The top of a rover's battery module carries all its controls. Positions are x, y in mm from the panel's middle.

- Housing below: 172 mm square with 10 mm cut corners; M4 screws pass down at (±73, ±73).
- Isolator at (-47, 23): terminals within 44 mm diameter, four 3.5 mm tapping screws at ±26 that reach 10 mm below the top face.
- Voltmeter at (32, 42): body 26.2 x 50.2, whose barbs grip a 4 mm thick edge.
- Charging socket at (-52, -36): 16 mm body, 2.9 mm tapping screws at ±15 in y, also reaching 10 mm down.
- Lamp at (-39, -70): 8 mm. Outlet at (-42, 70): 21.2 x 10.2.
- Fan, 60 mm square and 10 mm thick, underneath at (25, -40), with 3.5 x 19 mm tapping screws at ±25. Fingers must not reach it.
- Two panels a year, indoors.

Many odd openings and two pieces a year point to printing. I use PETG and put the top face on the bed, so the visible side comes out flat and the bosses grow upwards.

The voltmeter's barbs set the plate at 4 mm. The tapping screws need more depth than that, so 8 mm bosses hang 7 mm below, 11 mm in all, just past the screws' tips. The fan's pilot holes stop 1.5 mm under the top face and don't show. Its bosses also hold the fan 7 mm off the plate, which lets air spread to the whole grille. With bosses alone, that gap would be open at the sides: 4 x 42 x 7 = 1176 mm² between the bosses, against 1375 mm² of grille holes, so much of the air would slip back into the housing. A wall under the plate therefore follows the fan's edge, 60 mm square outside, 2 mm thick and 7 mm high. It bridges the seven outermost grille holes: about 1260 mm² stay open to the fan, and only 40 mm² lie outside the wall.

The grille's six-sided holes are 4.4 mm across flats with 1.8 mm webs, too small for a finger. Holes near the fan's screws are left out, so the bosses stand on solid plate. Each body gets 0.2 to 0.4 mm of play in its opening.

The model, in build123d:

```python
"""Module panel. z = 0 is the top face."""

import math
from build123d import *

PANEL_T = 4
TOP_W = 172
TOP_CUT = 10
TOP_SCREWS = [(x * 73, y * 73) for x in (-1, 1) for y in (-1, 1)]
ISOLATOR_AT = (-47, 23)
ISOLATOR_SCREW = 26
METER_AT, METER_SIZE = (32, 42), (32, 56)
GRILLE_AT, GRILLE_HOLE, GRILLE_PITCH, FAN_SCREW = (25, -40), 4.4, 6.2, 25
CHARGE_AT, CHARGE_SCREW_Y, LAMP_AT, OUTLET_AT = (-52, -36), 15, (-39, -70), (-42, 70)
SIGNS = [(-1, -1), (1, -1), (-1, 1), (1, 1)]
LOW = (Align.CENTER, Align.CENTER, Align.MIN)
CUT = Mode.SUBTRACT
PILOT = {2.9: 2.3, 3.5: 2.8, 4.2: 3.3}


def rounds(points, d, z0, z1, mode=CUT):
    """Upright holes, or with Mode.ADD bosses, from z0 to z1."""
    with Locations(*[(x, y, min(z0, z1)) for x, y in points]):
        Cylinder(d / 2, abs(z1 - z0), align=LOW, mode=mode)


def honeycomb(x, y, columns, rows, pitch):
    return [(x + (i - (columns - 1) / 2 + (j % 2) / 2 - 0.25) * pitch, y + (j - (rows - 1) / 2) * pitch * math.sin(math.pi / 3)) for i in range(columns) for j in range(rows)]


def vents(points, flats, z0, z1, turn=30):
    """Six-sided holes, in the part that is being built."""
    with BuildSketch(Plane.XY.offset(z0)) as holes:
        with Locations(*points):
            RegularPolygon(flats / 2, 6, major_radius=False, rotation=turn)
    extrude(holes.sketch, amount=z1 - z0, mode=CUT)


def about(centre, points):
    return [(centre[0] + x, centre[1] + y) for x, y in points]


def square(half):
    return [(x * half, y * half) for x, y in SIGNS]


def top_outline(inset=0):
    with BuildSketch() as outline:
        Rectangle(TOP_W - 2 * inset, TOP_W - 2 * inset)
        chamfer(outline.vertices(), TOP_CUT - inset * (2 - math.sqrt(2)))
    return outline.sketch


ISOLATOR_SCREWS = about(ISOLATOR_AT, square(ISOLATOR_SCREW))
FAN_SCREWS = about(GRILLE_AT, square(FAN_SCREW))
CHARGE_SCREWS = about(CHARGE_AT, [(0, -CHARGE_SCREW_Y), (0, CHARGE_SCREW_Y)])
PANEL_BOSS = 7
FAN, FAN_WALL = 60, 2  # the wall under the plate follows the fan's edge

grille = [(GRILLE_AT[0] + y, GRILLE_AT[1] + x) for x, y in honeycomb(0, 0, 10, 9, GRILLE_PITCH)]
grille = [p for p in grille if min(math.dist(p, q) for q in FAN_SCREWS) > 6.5]
with BuildPart() as panel:
    extrude(top_outline(), amount=-PANEL_T)
    chamfer(panel.edges().group_by(Axis.Z)[-1], 0.6)
    rounds(ISOLATOR_SCREWS + CHARGE_SCREWS + FAN_SCREWS, 8, -PANEL_T - PANEL_BOSS, -PANEL_T, Mode.ADD)
    with BuildSketch(Plane.XY.offset(-PANEL_T)):  # keeps the fan's air from slipping back into the housing
        with Locations(GRILLE_AT):
            Rectangle(FAN, FAN)
            Rectangle(FAN - 2 * FAN_WALL, FAN - 2 * FAN_WALL, mode=CUT)
    extrude(amount=-PANEL_BOSS)
    rounds(ISOLATOR_SCREWS, PILOT[3.5], -PANEL_T - PANEL_BOSS, 0)
    rounds(CHARGE_SCREWS, PILOT[2.9], -PANEL_T - PANEL_BOSS, 0)
    rounds(FAN_SCREWS, PILOT[3.5], -PANEL_T - PANEL_BOSS, -1.5)
    for d, points in ((4.5, TOP_SCREWS), (44, [ISOLATOR_AT]), (16.4, [CHARGE_AT]), (8.2, [LAMP_AT])):
        rounds(points, d, -PANEL_T, 0)
    vents(grille, GRILLE_HOLE, -PANEL_T, 0, turn=0)
    with BuildSketch():
        with Locations(METER_AT):
            Rectangle(METER_SIZE[0] - 5.6, METER_SIZE[1] - 5.6)
        with Locations(OUTLET_AT):
            Rectangle(21.4, 10.4)
    extrude(amount=-PANEL_T, mode=CUT)

result = panel.part
```
